- End plate of a three-slab coil that stands over a fan. It carries half the coil's 2.5 kg and keeps air from passing round the end.
- Datum: fan axis; (toward wall, up) in mm.
- Slab feet, on the fan side: (−54,−45), rising upright; (−54,45), leaning 40 degrees to the wall; (4,114.5), falling 28 degrees off plumb to the wall.
- Each slab has eight 6.35 mm tubes, expanded to 6.6 after lacing, 21 apart in two rows, 6.35 and 19.05 from the fan side. The rows start 8.25 and 18.75 from the foot.
- Below, a duct wall ends on a line through the axis, 40 degrees up toward the wall. A bearing rubber, made for a 20 mm seat, sits half in it.
- 2.9 mm screws, into bosses with their tops at (84.4,64.3) and (−82.2,−35), square to that line, 5.5 outside the plate's fin side.
- Drip chute rivets, 3.2 mm, at (16.6,48.7), (−33.1,42.6).
- Drops must end in a trough under the front slab or in one under the rear slab. Their floors fall from (−32.4,−44.6) to (−69.8,−57.5) and from (96.5,29.1) to (51,25.1). Each trough's wall next to the fan rises 10 above the duct wall's line; along that line they stand 50.5 to 53.5 before the axis and 52 to 55.2 behind it.
- Wet. 300,000 yearly.

One flat stamping can hold all 24 tubes and close the end at once. I use galvanised steel 0.76 mm thick: the 12 N of load is small, and zinc copes with the condensate.

The tube holes are 6.6 mm, so the tubes grip the plate when they are expanded into the fins. The outline covers the ends of all three slabs, save a small notch at the front tab, and the space between them and the fan. Its lower edge stands 0.3 mm off the duct wall, and a half-round of 20 mm closes over the bearing's rubber, so the plate also keeps the bearing in its seat.

Two tabs, 7 mm wide, fold outward and take the screws through 3.2 mm holes, 5.5 mm from the fin side. The front edge runs all the way down into the front trough, and the rear edge into the rear one, so water that creeps along the slabs' ends drips there and not on the fan. Two more holes take the chute's rivets.

The part in FreeCAD (millimetres):

```python
"""Left side plate.

The unit's frame: (y, z), with y = 0 at the wall and rising toward it, z = 0 at the unit's underside.
The fan's frame: origin on the fan's axis, x along the duct wall's end, 40 degrees up toward the wall, y square to it, upward.
The plate is drawn in the fan's frame, its fin side on z = 0 and its tabs toward +z. The last step mirrors it,
so in the result x runs the other way: down along the duct wall's end, away from the wall.
"""

import math

import FreeCAD as App
import Part
from FreeCAD import Vector

FAN_AT, FAN_TILT = (-105, 114), 40
BEARING_D = 20
SCROLL_AT = (-14, -14)
SCROLL_R = 66
GUIDE_Z = 10
GUIDE_Y = SCROLL_AT[0] + SCROLL_R
NOSE = (-50.5, -17)
FRONT_SCREW, REAR_SCREW = (-85.5, 26), (106, -5)
SHEET = 0.76
BEND_R = 1
DRIP_AT = (-112.5, 153.5)
DRIP_FALL = 7
DRIP_RIVETS = 50
RIVET_UP = 6.2
SLAB_L, TUBE_PITCH, ROW_PITCH, SLAB_FOOT, SLAB_ANGLES = 90, 21, 12.7, (-159, 69), (0, 40, 152)
TUBE_HOLE = 6.6
SIDE_HOLE = 5.5
CLEAR = 3.2
RIVET_HOLE = 3.3
TUBES = [(SLAB_L / 2 + (k - 3.5) * TUBE_PITCH / 2, (0.5 + k % 2) * ROW_PITCH) for k in range(8)]


def turned(point, angle, about=(0, 0)):
    a = math.radians(angle)
    x, y = point[0] - about[0], point[1] - about[1]
    return (about[0] + x * math.cos(a) - y * math.sin(a), about[1] + x * math.sin(a) + y * math.cos(a))


def fan(y, z):
    """A point of the unit's frame in the fan's."""
    return turned((y - FAN_AT[0], z - FAN_AT[1]), -FAN_TILT)


def slab_ports():
    """The three slabs stand corner to corner like a roof: x along the slab, y upstream."""
    (y, z), ports = SLAB_FOOT, []
    for angle in SLAB_ANGLES:
        for tube in TUBES:
            u, v = turned(tube, 90 - angle)
            ports.append((y + u, z + v))
        u, v = turned((SLAB_L + 0.3, 0), 90 - angle)
        y, z = y + u, z + v
    return ports


PORTS = slab_ports()
DRIP_HOLES = [turned((DRIP_AT[0] + s * DRIP_RIVETS / 2, DRIP_AT[1] + RIVET_UP), DRIP_FALL, DRIP_AT) for s in (-1, 1)]


def side_plate_web():
    """Its front edge falls all the way into the front trough."""
    rear, front, y = REAR_SCREW[1] + SHEET + BEND_R, FRONT_SCREW[1] + SHEET + BEND_R, FRONT_SCREW[0]
    outline = [
        (NOSE[0] + 1.5, 0.3), (GUIDE_Y - 1, 0.3), (GUIDE_Y - 0.7, GUIDE_Z + 1), (GUIDE_Y + 4, GUIDE_Z + 1),
        fan(-53, 142.5), fan(-26, 146), (REAR_SCREW[0] - 7, rear), (REAR_SCREW[0] + 6, rear),
        fan(-12, 192), fan(-12, 276), fan(-206, 261), fan(-220, 175), fan(-221, 125), fan(-212, 96),
        (y - 4.6, 34), (y - 4.6, front), (y + 5.5, front), (y + 5.5, 15), (y - 4, 15), (y - 4, 3.5),
        fan(-154, 66), (NOSE[0] - 4.3, GUIDE_Z + 1), (NOSE[0] + 1.2, GUIDE_Z + 1),
    ]
    wire = Part.makePolygon([Vector(u, v, 0) for u, v in outline + outline[:1]])
    web = Part.Face(wire).extrude(Vector(0, 0, SHEET))
    web = web.makeFillet(0.8, [e for e in web.Edges if e.BoundBox.ZLength > SHEET / 2])
    holes = [Part.makeCylinder(BEARING_D / 2, SHEET)]
    for d, spots in ((TUBE_HOLE, PORTS), (RIVET_HOLE, DRIP_HOLES)):
        holes += [Part.makeCylinder(d / 2, SHEET, Vector(*fan(*at), 0)) for at in spots]
    return web.cut(holes)


def side_flange(y, z, width=7, leg=8):
    hub = SHEET + BEND_R
    s = math.sqrt(0.5)

    def at(u, v):
        return Vector(-width / 2, u, v)

    profile = Part.Wire([
        Part.Arc(at(0, 0), at(-hub * s, hub - hub * s), at(-hub, hub)).toShape(),
        Part.LineSegment(at(-hub, hub), at(-hub, hub + leg)).toShape(),
        Part.LineSegment(at(-hub, hub + leg), at(-BEND_R, hub + leg)).toShape(),
        Part.LineSegment(at(-BEND_R, hub + leg), at(-BEND_R, hub)).toShape(),
        Part.Arc(at(-BEND_R, hub), at(-BEND_R * s, hub - BEND_R * s), at(0, SHEET)).toShape(),
        Part.LineSegment(at(0, SHEET), at(0, 0)).toShape(),
    ])
    flange = Part.Face(profile).extrude(Vector(width, 0, 0))
    corners = [e for e in flange.Edges if e.BoundBox.ZMin > leg and e.BoundBox.XLength < SHEET]
    flange = flange.makeFillet(1, corners)
    hole = Part.makeCylinder(CLEAR / 2, 2 * hub, Vector(0, 0, SIDE_HOLE), Vector(0, -1, 0))
    return flange.cut(hole).translated(Vector(y, z + hub, 0))


plate = side_plate_web()
for screw in (REAR_SCREW, FRONT_SCREW):
    plate = plate.fuse(side_flange(*screw))

result = plate.removeSplitter().mirror(Vector(0, 0, 0), Vector(1, 0, 0))
Part.show(result)
```
